A desktop robot needs a pair of ears in an accent colour that survive courier drops and a 50 N upward pull on either one, 50,000 sets a year. They sit on its crowned roof in a pocket 51.7×22.2 mm, corners R3.1 and 1 mm deep, centred 28 mm behind the face; from the centreline and face, the roof below has openings 11.3×10.3 at (±12, 31.5), where it is 1.4 mm thick, and 3.1 mm holes at (±23, 21) and (±23, 35), where it is 1.7 to 1.9 mm. Under the roof a fork with prongs 4.5 wide and 2.8 mm thick slides in from behind, one prong on the middle of each large opening, its top against the roof, and the whole robot may stand no more than 110 mm high with its roof at 73 mm.

Ears that bend do not snap in the post, so this is silicone, compression moulded. One piece carries both ears on a plate that fills the pocket flush, with 0.1 mm of play a side.

The pull goes through a root under each ear, 11 × 10 mm, with an eye for the prong. Beside the eye, less the rounded corners, 60 mm² remains: 50 / 60 = 0.8 MPa. The eye lies 0.2 mm high, so the prong draws the ear down onto the roof. About 3 mm of silicone closes the eye below.

Four 3 mm studs with 3.7 mm barbs only keep the plate's corners down. The barbs are small enough to strip from the mould.

Each ear is half an egg, about 19 mm wide and reaching 96 mm above the desk, turned 24° outward. Its front is dished inside a fine groove; slides in the mould form both.

The part in build123d (millimetres):

```python
"""Ear insert."""

import functools
import math
from build123d import *

WIDTH, HEIGHT, DEPTH = 67.5, 71.5, 67
BELLY = 1.5  # above the desk
FULL = (5, 6.8)  # how square the section is, above and below
NOSE = ((12.5, 10.5), (10.5, 9.5), (17, 10.5))  # rounding of the face at sides, brow and chin: reach across, length
NOSE_FULL = 2.4
NOSE_ROWS = (0.02, 0.2, 0.6, 1.3, 2.3, 3.6, 5.2, 7.3, 10)
WAIST_ROWS = (13.5, 18, 23.5, 30, 37, 44, 50, 54.5)
TAIL_R = 9
TOP_FALL = 0.4  # the top of the body sinks this far toward the back
WALL = 2
DRAFT = 0.6
LEAD_IN = 0.5
SEAM_Y = 61  # the cover seats on the shell's rim, in the rounding of the back
RIM_INSETS = (1.65, 1.75 + TOP_FALL, 1.65)  # the shell's opening at sides, top and belly
INSERT_W, INSERT_L, INSERT_R, INSERT_Y = 51.5, 22, 3, 28
INSERT_T = 1
EAR_X, EAR_Y, EAR_Z, EAR_TURN = 14.5, 27, 71.7, 24
EAR_R, EAR_H, EAR_EDGE = 9.7, 24.7, 0.7
LEAF = ((8.3, -3), (8.3, 0), (8.1, 5.5), (7.3, 11), (5.6, 16.5), (3.9, 19.8), (2, 22.1), (0, 23))  # the groove round the panel
GROOVE = 0.4
DISH_W, DISH_H, DISH_DEEP = 7.7, 22, 3.4
ROOT_X = 12
ROOT_Y = 31.5
ROOT_W = 11
ROOT_L = 10
ROOT_R = 2
ROOT_STRAP = 3
PRONG_W = 4.5
PRONG_T = 2.8
PRONG_BARB = 0.4
PRONG_DRAW = 0.2
STUD_X, STUD_PITCH, STUD_D, STUD_PLAY = 23, 14, 3, 0.05
BARB_D, BARB_TIP_D, BARB_LAND, BARB_H = 3.7, 2, 0.4, 1.6
TAPER = math.tan(math.radians(DRAFT))
STUDS = [(u * STUD_X, INSERT_Y + v * STUD_PITCH / 2) for u in (-1, 1) for v in (-1, 1)]
ROOTS = [(side * ROOT_X, ROOT_Y) for side in (-1, 1)]
DOWN = (Align.CENTER, Align.CENTER, Align.MAX)


def from_front(y, z=0):
    """A plane across the body that looks forward."""
    return Plane((0, y, z), x_dir=(1, 0, 0), z_dir=(0, -1, 0))


def from_behind(y, z=0):
    """A plane across the body that looks backward."""
    return Plane((0, y, z), x_dir=(-1, 0, 0), z_dir=(0, 1, 0))


def ear_place(side):
    return Pos(side * EAR_X, EAR_Y, EAR_Z) * Rot(0, 0, side * EAR_TURN)


def squircle(width, height, full):
    """A rounded square with crowned sides; full is one number, or two for above and below."""
    turns = [math.radians(a) for a in (0, 12, 23, 32, 39, 45, 51, 58, 67, 78, 90)]
    with BuildSketch() as outline:
        with BuildLine():
            for way, power in zip((1, -1), full if isinstance(full, tuple) else (full, full)):
                reach = [(math.cos(t) ** power + math.sin(t) ** power) ** (-1 / power) for t in turns]
                Spline([(r * math.cos(t), way * r * math.sin(t)) for r, t in zip(reach, turns)], tangents=[(0, way), (-1, 0)])
            mirror(about=Plane.YZ)
        make_face()
    return outline.sketch.transform_geometry(Matrix([[width / 2, 0, 0, 0], [0, height / 2, 0, 0], [0, 0, 1, 0]]))


def body_section(y, side, top, belly):
    """The body's outline at y, drawn in by so much at the sides, the top and the belly."""
    return from_front(y, BELLY + (HEIGHT + belly - top) / 2) * squircle(WIDTH - 2 * side, HEIGHT - top - belly, FULL)


def nose_inset(y, reach, length):
    return reach * (1 - (1 - max(1 - y / length, 0) ** NOSE_FULL) ** (1 / NOSE_FULL))


def tail_section(angle, radius):
    """A section of the back's rounding; a smaller radius lies inside the wall."""
    inset = TAIL_R - radius * math.cos(math.radians(angle))
    return body_section(DEPTH - TAIL_R + radius * math.sin(math.radians(angle)), inset, inset + TOP_FALL, inset)


def room_insets(y):
    """The inside of the shell, which opens toward the back by the draft."""
    opening = (SEAM_Y - y) * TAPER + max(NOSE_ROWS[-1] + WALL - y, 0) * 3 * TAPER
    return [rim + opening + nose_inset(y - WALL, reach - WALL / 2, length - WALL / 2) for rim, (reach, length) in zip(RIM_INSETS, NOSE)]


def roof_height(x, y):
    side, top, belly = room_insets(y)
    half = (HEIGHT - top - belly) / 2
    return BELLY + belly + half * (1 + (1 - (abs(x) / (WIDTH / 2 - side)) ** FULL[0]) ** (1 / FULL[0]))


def under_roof():
    """The middle of the fork, which lies against the roof."""
    return Pos(0, ROOT_Y, roof_height(ROOT_X + PRONG_W / 2 + PRONG_BARB, ROOT_Y) - PRONG_T / 2) * Rot(DRAFT, 0, 0)


@functools.cache
def skin():
    """The whole body as one solid."""
    sections = []
    for y in NOSE_ROWS + WAIST_ROWS:
        side, top, belly = (nose_inset(y, *rounding) for rounding in NOSE)
        sections.append(body_section(y, side, top + TOP_FALL * (y / (DEPTH - TAIL_R)) ** 3, belly))
    with BuildPart() as body:
        loft(sections + [tail_section(angle, TAIL_R) for angle in range(0, 91, 15)])
    return body.part


def under_insert(sunk=INSERT_T):
    """All that lies under the floor of the ear insert's pocket."""
    with BuildPart() as under:
        loft([body_section(y, 0, sunk + fall, 0) for y, fall in ((0, 0), (DEPTH, TOP_FALL / 4))], ruled=True)
    return under.part


def leaf_outline(grow):
    points = [(x * (1 + grow / LEAF[0][0]), z * (1 + grow / LEAF[-1][1])) for x, z in LEAF]
    with BuildSketch() as leaf:
        with BuildLine():
            Spline(points, tangents=[(0, 1), (-1, 0)])
            Line(points[0], (0, points[0][1]))
            mirror(about=Plane.YZ)
        make_face()
    return leaf.sketch


def ear():
    """One ear, facing -y: half an egg with a rounded rim, a groove and a dished panel."""
    ahead = (DISH_W ** 2 - DISH_DEEP ** 2) / (2 * DISH_DEEP)
    dish_r = ahead + DISH_DEEP
    with BuildPart() as one:
        with BuildSketch(Plane.XZ):
            Ellipse(EAR_R, EAR_H)
            with Locations((0, LEAF[0][1] + 0.5)):
                Rectangle(2 * EAR_R, 2 * EAR_H, align=Align.MIN, mode=Mode.INTERSECT)
        revolve(axis=Axis.Z, revolution_arc=180)
        fillet(one.faces().filter_by(Plane.XZ).edges().filter_by(GeomType.LINE, reverse=True), EAR_EDGE)
        with BuildSketch(Plane.XZ):
            add(leaf_outline(GROOVE / 2))
            add(leaf_outline(-GROOVE / 2), mode=Mode.SUBTRACT)
        extrude(amount=-GROOVE, mode=Mode.SUBTRACT)
        with BuildSketch(Plane.XZ.offset(ahead)):
            Ellipse(dish_r, DISH_H * dish_r / DISH_W)
            Rectangle(2 * dish_r, 4 * EAR_H, align=(Align.MIN, Align.CENTER), mode=Mode.INTERSECT)
        revolve(axis=Axis((0, -ahead, 0), (0, 0, 1)), mode=Mode.SUBTRACT)
    return one.part


def barb():
    """A stud's head, from its shoulder downward; its tip is smaller than the hole."""
    with BuildPart() as head:
        Cylinder(BARB_D / 2, BARB_LAND, align=DOWN)
        with Locations((0, 0, -BARB_LAND)):
            Cone(BARB_TIP_D / 2, BARB_D / 2, BARB_H - BARB_LAND, align=DOWN)
    return head.part


def eye(x, length):
    """The hole through a root; it lies a little high, so that the prong draws the ear down."""
    with BuildPart() as hole:
        with BuildSketch(from_behind(ROOT_Y - ROOT_L / 2 - 1, under_roof().position.Z + PRONG_DRAW)), Locations((-x, 0)):
            RectangleRounded(PRONG_W + 0.2, PRONG_T, 0.5)
        extrude(amount=length)
    return hole.part


with BuildPart() as insert:
    with BuildSketch(Plane((0, INSERT_Y, BELLY + HEIGHT - 6))):
        RectangleRounded(INSERT_W, INSERT_L, INSERT_R)
    extrude(amount=8)
    add(skin(), mode=Mode.INTERSECT)
    with Locations(ear_place(-1), ear_place(1)):
        add(ear())
    add(under_insert(), mode=Mode.SUBTRACT)
    # the roots with their eyes
    foot_of_root = under_roof().position.Z - PRONG_T / 2 - ROOT_STRAP
    with BuildSketch(Plane.XY.offset(foot_of_root)), Locations(*ROOTS):
        RectangleRounded(ROOT_W, ROOT_L, ROOT_R)
    extrude(amount=BELLY + HEIGHT - INSERT_T * 0.7 - foot_of_root)
    chamfer(insert.faces().filter_by(Plane.XY).group_by(Axis.Z)[0].edges(), LEAD_IN)
    for x, _ in ROOTS:
        add(eye(x, 2 * ROOT_L), mode=Mode.SUBTRACT)
    # the corner studs, whose heads follow the roof's crown
    for x, y in STUDS:
        crown = math.degrees(math.atan2(roof_height(x - STUD_D / 2, y) - roof_height(x + STUD_D / 2, y), STUD_D))
        shoulder = Pos(x, y, roof_height(x, y) - 3 * STUD_PLAY) * Rot(0, crown, 0)
        add(shoulder * barb())
        with BuildSketch(Plane(shoulder)):
            Ellipse(STUD_D / 2 / math.cos(math.radians(crown)), STUD_D / 2)
        extrude(amount=WALL + 0.4, dir=(0, 0, 1))

result = insert.part
```
